- Skeleton behind a robot's right side wall; one a year.
- Datum: front panel's face y 0, deck's top z 0; depth inward from the frame's outer face, where the 1.2 mm wall lies.
- Fits inside front panel (y 1.2) and roof: z 153.8 to y 89.6, then 34° down to y 218.8, then upright.
- Arm servo: shaft (88, 80.5); body 22.5 x 12.2 centred at y 82.75; ears on the outer face, screws 28 apart; flat lead leaves forward. Stall 0.16 N m.
- Cross members enter to depth 1.2: 4 x 4 at (3.2, 151.8), (108, 80.5) and 110 down the slope; 5.8 x 4 at (4.1, 82.5). A 22 x 7 tenon, 19 down the slope, goes through.
- Deck: M3 from below at y 18 and 172, depth 6; notch 10.6 long at y 98; bracket head 18 x 5 at y 119.4.
- A circuit board's edge lies at depth 5.8.
- Lifted by hand: 10.3 N.

Servo seat, sockets and feet all belong to one side of the body, so I print them as one PETG piece, outer face down. The sockets then open upward, with 0.5 mm lead-ins for blind assembly.

The circuit board decides the depth: 5 mm leaves 0.8 mm. Within that, a 2 mm rim follows the roof, and four upright ribs back the thin wall at y 62, 104, 138 and 172. The servo seat bridges the first two ribs. At stall its screws carry 160 / 28 = 5.7 N each. A notch at the front of its window passes the lead.

Only the two feet are deeper, at 10 mm. That leaves 2 mm of plastic on the inner side of the 4 mm holes for threaded inserts. A peg 10 mm long drops into the deck's notch and locates the frame. An arch clears the bracket's head.

The part in CadQuery (millimetres):

```python
"""Right frame. Rim, ribs, feet and servo seat behind a side panel, drawn in the side view; z points into the shell"""

from math import radians, tan
import cadquery as cq

INSERT_D = 4
INSERT_HOLE = 6
LEAD_IN = 0.5
TYRE_D = 68
AXLE_Y = 140
AXLE_Z = TYRE_D / 2
CASE_H = 22
MOUNT_OFFSET = 20.6
PLATE_T = 3
PLATE_Z = AXLE_Z + CASE_H / 2
DECK_Z = PLATE_Z + PLATE_T
BRACKET_HEAD_W = 18
BRACKET_HEAD_H = 5
MOUNT_Y = AXLE_Y - MOUNT_OFFSET
SHELL_W, TOP_Z, TOP_D, SLOPE = 104, 203, 90, 34
SHELL_D = 220
WALL, BEND_R = 1.2, 3
INNER_W = SHELL_W - 2 * WALL
KNEE_Z = TOP_Z - (SHELL_D - TOP_D) * tan(radians(SLOPE))
FRAME_D, RIB, RIBS_Y, JOINT_PLAY = 5, 2, (62, 104, 138, 172), 0.3  # the frames behind the side panels
STRUT = 4
SLOPE_STRUT = 110
FOOT_W = 12
FOOT_H = 8
FOOT_D = 10
FEET_Y = (18, RIBS_Y[-1])
FOOT_X = INNER_W / 2 - FOOT_D + INSERT_D
PEG_Y, PEG_W = 98, 10  # each frame's peg in the plate's edge
CUP_FLOOR = 1.2
CUP_DEPTH = 4.6
SONAR_Z = 144
SONAR_BOARD = (45, 20)
HOLDER_H = SONAR_BOARD[1] + 3
RAIL_Z, RAIL_T = SONAR_Z - (HOLDER_H + STRUT) / 2, CUP_FLOOR + CUP_DEPTH  # the 5.8 x 4 cross member behind the front panel
SHOULDER_Y = 88
SHOULDER_Z = 128.5
SERVO_L, SERVO_W, SERVO_OFFSET, SERVO_EARS, SERVO_PITCH = 22.5, 12.2, 5.25, 32.2, 28
SERVO_PILOT = 1.5  # for a 1.7 tapping screw in PETG
LEAD_NOTCH = (1.3, 4.6)
STIFFENER_AT = 19
STIFFENER_H = 7
TENON_W = 22
UNDER_SLOPE = cq.Location((TOP_D, TOP_Z - DECK_Z, 0), (0, 0, 1), -SLOPE) * cq.Location((0, -WALL, 0))  # in the side view, as are the struts
STRUTS = [
    cq.Location((WALL + STRUT / 2, TOP_Z - DECK_Z - WALL - STRUT / 2, 0)),
    cq.Location((RIBS_Y[1] + STRUT, SHOULDER_Z - DECK_Z, 0)),
    UNDER_SLOPE * cq.Location((SLOPE_STRUT, -STRUT / 2, 0)),
]


def shell_room(inset):
    """The room in the shell seen from its side, inset from the shell's outside and as deep as the frame."""
    ridge = (TOP_D - inset * tan(radians(SLOPE / 2)), TOP_Z - DECK_Z - inset)
    knee = (SHELL_D - inset, KNEE_Z - DECK_Z - inset * tan(radians(45 - SLOPE / 2)))
    bottom = inset - WALL
    return (
        cq.Workplane("XY")
        .polyline([(inset, bottom), (inset, ridge[1]), ridge, knee, (knee[0], bottom)])
        .close()
        .extrude(FRAME_D)
        .edges("|Z")
        .filter(lambda e: min(e.Center().x, e.Center().y) > TOP_D / 2)  # the bends at ridge and knee
        .fillet(BEND_R + WALL - inset)
    )


shoulder = (SHOULDER_Y - SERVO_OFFSET, SHOULDER_Z - DECK_Z)
sockets = [
    *[(at, STRUT, STRUT, WALL) for at in STRUTS],
    (cq.Location((WALL + RAIL_T / 2, RAIL_Z - DECK_Z, 0)), RAIL_T, STRUT, WALL),
    (UNDER_SLOPE * cq.Location((STIFFENER_AT, -STIFFENER_H / 2, 0)), TENON_W, STIFFENER_H, 0),
]  # place, length, height, floor
arch = (BRACKET_HEAD_W + 2, BRACKET_HEAD_H + 0.5)

room = shell_room(WALL)
ribs = cq.Workplane("XY").pushPoints([(y, TOP_Z / 2) for y in RIBS_Y]).rect(RIB, TOP_Z).extrude(FRAME_D)
seat = cq.Workplane("XY").center(*shoulder).rect(SERVO_EARS + 9, SERVO_W + 7).extrude(FRAME_D)
frame = room.cut(shell_room(WALL + RIB)).union(ribs).union(seat)
for at, length, height, _ in sockets:
    frame = frame.union(
        cq.Workplane(cq.Plane(at))
        .rect(length + 2 * RIB + JOINT_PLAY, height + 2 * RIB + JOINT_PLAY)
        .extrude(FRAME_D)
    )

# an arch over the motor bracket's head
mount = cq.Workplane("XY").center(MOUNT_Y, 0)
frame = (
    frame.union(mount.rect(arch[0] + 4 * RIB, 2 * (arch[1] + 2 * RIB)).extrude(FRAME_D))
    .cut(mount.rect(arch[0], 2 * arch[1]).extrude(FRAME_D))
    .intersect(room)
)

peg_h = PLATE_T - JOINT_PLAY
peg = cq.Workplane("XY").center(PEG_Y, -peg_h / 2).rect(PEG_W, peg_h).extrude(FRAME_D)
frame = frame.union(peg).faces("<Y").edges("|Z or >Z").chamfer(2 * LEAD_IN)

# the servo's window, with a notch at the front that passes its lead
window = cq.Workplane("XY").center(*shoulder).rect(SERVO_L + 0.5, SERVO_W + 0.5).extrude(FRAME_D)
notch = (
    cq.Workplane("XY")
    .center(shoulder[0] - SERVO_L / 2, shoulder[1])
    .rect(2 * LEAD_NOTCH[0], LEAD_NOTCH[1])
    .extrude(FRAME_D)
    .edges("|Z")
    .fillet(0.5)
)
pilots = (
    cq.Workplane("XY")
    .center(*shoulder)
    .pushPoints([(-SERVO_PITCH / 2, 0), (SERVO_PITCH / 2, 0)])
    .circle(SERVO_PILOT / 2)
    .extrude(FRAME_D)
)
frame = frame.cut(window).cut(notch).cut(pilots)

for at, length, height, floor in sockets:
    length, height = length + JOINT_PLAY, height + JOINT_PLAY
    socket = (
        cq.Workplane(cq.Plane(at))
        .workplane(offset=floor)
        .box(length, height, FRAME_D, centered=(True, True, False))
    )
    lead_in = (
        cq.Workplane(cq.Plane(at))
        .workplane(offset=FRAME_D - LEAD_IN)
        .rect(length, height)
        .workplane(offset=LEAD_IN)
        .rect(length + 2 * LEAD_IN, height + 2 * LEAD_IN)
        .loft(ruled=True)
    )
    frame = frame.cut(socket).cut(lead_in)

feet = cq.Workplane("XY").pushPoints([(y, FOOT_H / 2) for y in FEET_Y]).rect(FOOT_W, FOOT_H).extrude(FOOT_D)
inserts = (
    cq.Workplane("XZ")
    .pushPoints([(y, INNER_W / 2 - FOOT_X) for y in FEET_Y])
    .circle(INSERT_D / 2)
    .extrude(-INSERT_HOLE)
)
frame = frame.union(feet).cut(inserts)

result = frame
```
